- Hollow motor shaft of a robot joint, 3,000 rpm, 2.9 N m at most. 1,500 a year.
- Positions from its gear end:
  - 0 to 9: wave generator, bore Ø24, pressed on; it stops on the shaft's end
  - about 11: lip of a 24 mm seal, in grease
  - 15 to 22 and 42 to 49: bearings 25 × 37 × 7
  - 25 to 40: motor rotor, bore Ø30, bonded
  - 49 to 53.5: friction ring, pressed on Ø25
  - 56.5 to 57.7: pressure plate, Ø25.2 hole with flats 24.2 apart, turns with the shaft
  - 59 to 60.2: circlip for Ø25, holding 223 N
  - 60.2 to 65: encoder ring, bore Ø25, with an M2.5 set screw
- Inside: a Ø19 tube passes right through, steadied by a bush Ø21 × 6 at the far end.

The seal's lip would wear a groove in soft steel, so the shaft is 420 stainless, turned, hardened and ground on its nose and journals and in the bush's seat. Strength is no issue: at the circlip's groove, Ø23.9 outside and Ø21 inside, 2.9 N m gives under 3 MPa.

That allows a Ø20.5 bore, 0.75 mm clear of the tube all round. Diameters step up from both ends to a Ø33 shoulder at 23 to 25 mm, against which the rotor is set. Its seat is Ø29.9, which leaves 0.1 mm on the diameter for adhesive.

The nose is Ø24.04 for the press fit and starts with a 1.5 mm ramp for the seal's lip. The ramp begins at Ø23.04, where a 24 mm lip usually asks for about Ø21.5, so the end's edge could cut it: the seal must go on over a thin tapered sleeve. Journals are 25.01 mm. From 56 mm to the end, two flats 24 mm apart drive the pressure plate and give the encoder's set screw a face that fixes its angle. Total length is 65 mm.

The model, in OpenSCAD:

```openscad
// Large rotor shaft, along z. Its gear end lies at z = -12, so a position from that end is z + 12.

$fn = 96;
eps = 0.01;

LEAD_IN = 0.5;
PRESS = 0.04;  // a pressed shaft is this much over its bore
JOURNAL = 0.01;
BOND = 0.1;  // on the diameter of a bonded seat
LINING = 0.5;
READ_HEAD = 1.5;
READ_GAP = 0.5;
BUSH = 6;
BRAKE_SHIM = 0.5;
SEAL_RAMP = 1.5;  // length of the lead-in that a seal's lip rides up

// J1 to J3
gear_back = -2;
gear_width = 10;
shaft_d = 25;
bearing_width = 7;
hub_top = 10;
stack_front = 9;
rotor_seat = 13;
rear_bearing = 30;
deck = 39;
stack = 19;
rotor_bore = 30;
collar_d = 28;
nose_d = 24;
shaft_bore = 20.5;
bush_d = 21;
star = 2;
plate = 1.2;
flats = 24;
spring_fitted = 0.8;
clip_groove = 23.9;  // DIN 471
clip = 1.2;
ring = 3;  // encoders
post = 19.5;

// Heights of the joint's pieces
front_bearing = hub_top - bearing_width;
gear_front = gear_back - gear_width;
stack_back = stack_front + stack;
star_z = deck + 0.5 + star + LINING;
plate_z = star_z + star + LINING;
spring_top = plate_z + plate + spring_fitted;
clip_z = spring_top + BRAKE_SHIM;
board_z = deck + post;
ring_top = board_z - READ_HEAD - READ_GAP;
shaft_end = ring_top - ring - 0.5;

// The point at a distance from one corner towards another
function along(here, other, distance) =
    let (a = [here[0], here[1]], b = [other[0], other[1]])
    a + (b - a) * distance / norm(b - a);

// An outline of [r, z] points; a third number is the chamfer of that corner.
function corners(points) =
    let (n = len(points))
    [for (i = [0 : n - 1])
        let (before = points[(i + n - 1) % n], here = points[i], after = points[(i + 1) % n])
        each len(here) == 2
            ? [here]
            : [along(here, before, here[2]), along(here, after, here[2])]];

// Two flats that look along y.
module flats(across, z0, z1) {
    for (side = [-1, 1])
        translate([-across, side * across - across / 2, z0])
            cube([2 * across, across, z1 - z0]);
}

module clip_groove() {
    translate([0, 0, clip_z - 0.1])
        rotate_extrude()
            translate([clip_groove / 2, 0])
                square([(shaft_d + 1 - clip_groove) / 2, clip + 0.1]);
}

module rotor_shaft() {
    nose = (nose_d + PRESS) / 2;
    journal = (shaft_d + JOURNAL) / 2;
    seat = (rotor_bore - BOND) / 2;
    rotate_extrude()
        polygon(corners([
            [shaft_bore / 2, gear_front, 0.2],
            [nose - LEAD_IN, gear_front],
            [nose, gear_front + SEAL_RAMP],
            [nose, front_bearing - 1],
            [journal, front_bearing],
            [journal, hub_top],
            [collar_d / 2, hub_top],
            [collar_d / 2, rotor_seat - 2, 0.6],
            [rotor_bore / 2 + 1.5, rotor_seat - 2],
            [rotor_bore / 2 + 1.5, rotor_seat],
            [seat, rotor_seat, 0.6],
            [seat, stack_back],
            [collar_d / 2, stack_back + 1],
            [collar_d / 2, rear_bearing],
            [journal, rear_bearing],
            [journal, shaft_end, LEAD_IN],
            [bush_d / 2, shaft_end, 0.3],
            [bush_d / 2, shaft_end - BUSH],
            [shaft_bore / 2, shaft_end - BUSH]
        ]));
}

difference() {
    rotor_shaft();
    clip_groove();
    flats(flats, plate_z - LINING, shaft_end + eps);
}
```
